Port plate for a dry rotary vane vacuum pump; 3,000 a year.

- Job: close the outer end of the pump chamber and let air in and out. No oil is allowed.
- Datum: shaft axis, seen from outside, y up, angles counter-clockwise from +x.
- Rotor: steel, 49 mm diameter, turning counter-clockwise at 2,800 rpm with 0.04 mm end gap. Five graphite vanes, about 72° apart. It may touch the plate.
- Cylinder: 56 mm bore centred at (0, -3.43). Air passages of 7 mm at (-41, 24) inlet and (41, 24) exhaust continue through the plate.
- The cylinder's face also has a 5 mm wide air channel, (16, 32) to (-18, 32) to (-41, 24), and sunk screw heads at (0, 44) and (0, -40). The plate covers them.
- Flat metal on both sides: 71.5 wide from y = -47.8 to 15.2, then 103.5 wide up to 54.8.
- The metal on the outside is the end plate. It has the same ports and passages as this plate, and the cover behind it joins each port to its passage.
- Four M5 clamping screws pass at (±28, ±40).
- Pressure difference 0.5 bar; damp air.

The rotor runs 0.04 mm away with no oil, so the plate must survive a touch. Graphite does. It is milled to outline and its faces are ground.

Graphite is brittle, so the plate is a plain 3 mm sheet clamped between metal faces. Its edge stays about 0.8 mm inside them, where a knock can't chip it.

Two curved ports, 6 mm wide on a 27.5 mm radius, start at the rotor's rim, so the rotor's end face stays covered. The inlet's centreline runs from 130° to 225°, where the cells grow; the exhaust's from -5° to 55°, where they shrink. With their round ends, 117° stays closed at the bottom. That is more than the 72° between vanes, so no cell joins both ports there. At the top the rotor's narrow gap separates them.

The exhaust port ends 4 mm from the air channel, which leaves a sealing land. There are no holes over the cylinder's own screws; the plate simply covers them. The M5 screws get 5.5 mm holes.

The part in CadQuery (millimetres):

```python
"""Port plate."""

import math

import cadquery as cq

BLOCK_W = 104
BLOCK_LOW = 15
BLOCK_TOP = 55
BODY_W = 72
BODY_LOW = -48
PLATE_T = 3
HEAD_SCREWS = [(x, y) for x in (-28, 28) for y in (-40, 40)]
PORT_X = 41
PASSAGE_Y = 24
PASSAGE_D = 7
KIDNEYS, KIDNEY_R, KIDNEY_W = ((130, 95), (-5, 60)), 27.5, 6  # inlet and exhaust: start, arc
PASSAGES = [(-PORT_X, PASSAGE_Y), (PORT_X, PASSAGE_Y)]


def rounded(corners):
    """A plate through corners (x, y, radius), counter-clockwise."""
    body = cq.Workplane("XY").polyline([c[:2] for c in corners]).close().extrude(PLATE_T)
    for x, y, r in corners:
        body = body.edges(cq.selectors.NearestToPointSelector((x, y, PLATE_T / 2))).fillet(r)
    return body


def plate_outline():
    """The plate stays 1 inside the nominal outline of the metal, about 0.8 inside its drafted faces, so that metal guards the edge."""
    root, tip = BODY_W / 2 - 1, BLOCK_W / 2 - 1
    half = [(root, BODY_LOW + 1, 4), (root, BLOCK_LOW + 1, 4), (tip, BLOCK_LOW + 1, 3), (tip, BLOCK_TOP - 1, 4)]
    return rounded(half + [(-x, y, r) for x, y, r in reversed(half)])


PORT_HOLES = ((HEAD_SCREWS, 5.5), (PASSAGES, PASSAGE_D))


def kidney(start, arc):
    """An arc slot with round ends, as deep as the plate."""

    def at(radius, angle, along=0):
        a = math.radians(angle)
        return (
            radius * math.cos(a) - along * math.sin(a),
            radius * math.sin(a) + along * math.cos(a),
        )

    w = KIDNEY_W / 2
    inner, outer = KIDNEY_R - w, KIDNEY_R + w
    middle, end = start + arc / 2, start + arc
    return (
        cq.Workplane("XY")
        .moveTo(*at(outer, start))
        .threePointArc(at(outer, middle), at(outer, end))
        .threePointArc(at(KIDNEY_R, end, w), at(inner, end))
        .threePointArc(at(inner, middle), at(inner, start))
        .threePointArc(at(KIDNEY_R, start, -w), at(outer, start))
        .close()
        .extrude(PLATE_T)
    )


result = plate_outline()
for start, arc in KIDNEYS:
    result = result.cut(kidney(start, arc))
for places, d in PORT_HOLES:
    result = result.faces(">Z").workplane(origin=(0, 0, 0)).pushPoints(places).hole(d)
```
